A robot's arm hangs from its shoulder through this link, which joins the servo that swings the arm forward to the one that lifts it sideways. 1,000 a year, the same part for left and right.

Datum: middle of the lifting axis, which runs along x. The chest is toward +y, z is up.
- Swing servo: a disc facing the arm at y = 21, centred at z = 2.5.
- Lifting servo: two discs facing outward at x = ±19, centred on the datum. Only one of them drives.
- All discs are 19 mm across, with four M2 holes on a 14 mm circle and a centre screw to be reached.
- The lifting servo's case is 24 mm thick with 3 mm corners. It reaches 10 mm up and 35 mm down from its axis, and turns from 10° inward to 170° outward and up.
- Either servo may stall at 1.2 N m.

Three discs on three sides of a box call for a plain U, with two bends. It is laser cut from 1.2 mm 5052-H32.

The base lies on the swing disc, and its inner face is 19.8 mm from the lifting axis. The case's short end sweeps 14.4 mm, so it passes with room for the screw heads. The arms taper from the base to eyes of 9.5 mm radius.

The base's height is set by twist. When the lifting servo stalls, one arm carries all its torque into the base, which twists between that arm and the swing disc. At 26 mm high, less a 2.2 mm screw hole, the shear stress is 3 x 1200/(23.8 x 1.2²) = 105 MPa. That is just under the sheet's shear yield of about 110, so it is to be tested, and a base less than 25 mm high would yield.

The U is centred on the swing disc, 2.5 mm above the lifting axis. Turned end for end it fits the other shoulder, so one part serves both.

CAD program (CadQuery, mm):

```python
"""Shoulder yoke. Origin: the roll axis; the base, toward +y, lies on the pitch horn."""

import math
import cadquery as cq

T = 1.2  # thickness of the sheet
BEND_R = 1.2  # inside
BEND = T + BEND_R  # from an outer face to the start of its bend
M2_CLEAR = 2.2
SPAN = 38
HALF, OUTER = SPAN / 2, SPAN / 2 + T
PCD_R = 7
EYE_HOLE = 8.5
EYE_R = 9.5
SHOULDER_DROP = 2.5
YOKE_REACH = 21
YOKE_HALF = 13


def eye(plane, depth):
    """The opening and the screw holes for a servo's disc."""
    return (
        plane.circle(EYE_HOLE / 2)
        .polarArray(PCD_R, 0, 360, 4)
        .circle(M2_CLEAR / 2)
        .extrude(depth)
    )


def tangent_point(y, z, side):
    """Where the line from (y, z) touches the round of the eye; side is 1 for anticlockwise of the point, -1 for clockwise."""
    angle = math.atan2(z, y) + side * math.acos(EYE_R / math.hypot(y, z))
    return EYE_R * math.cos(angle), EYE_R * math.sin(angle)


root = YOKE_REACH - BEND
bend_x = OUTER - BEND  # centre of each bend, at y = root
outer_mid, inner_mid = BEND * math.sqrt(0.5), BEND_R * math.sqrt(0.5)

# The base with its two bends
base = (
    cq.Workplane("XY", origin=(0, 0, SHOULDER_DROP))
    .moveTo(-OUTER, root)
    .threePointArc((-bend_x - outer_mid, root + outer_mid), (-bend_x, YOKE_REACH))
    .lineTo(bend_x, YOKE_REACH)
    .threePointArc((bend_x + outer_mid, root + outer_mid), (OUTER, root))
    .lineTo(HALF, root)
    .threePointArc((bend_x + inner_mid, root + inner_mid), (bend_x, YOKE_REACH - T))
    .lineTo(-bend_x, YOKE_REACH - T)
    .threePointArc((-bend_x - inner_mid, root + inner_mid), (-HALF, root))
    .close()
    .extrude(YOKE_HALF, both=True)
)

# The arms, each tapering from the bend to the round of its eye
low, high = SHOULDER_DROP - YOKE_HALF, SHOULDER_DROP + YOKE_HALF
arm = (
    cq.Workplane("YZ", origin=(HALF, 0, 0))
    .moveTo(root, low)
    .lineTo(root, high)
    .lineTo(*tangent_point(root, high, 1))
    .threePointArc((-EYE_R, 0), tangent_point(root, low, -1))
    .close()
    .extrude(T)
)

result = (
    base.union(arm)
    .union(arm.mirror("YZ"))
    .cut(eye(cq.Workplane("YZ", origin=(-OUTER, 0, 0)), 2 * OUTER))
    .cut(eye(cq.Workplane("XZ", origin=(0, YOKE_REACH, SHOULDER_DROP)), T))
)
```
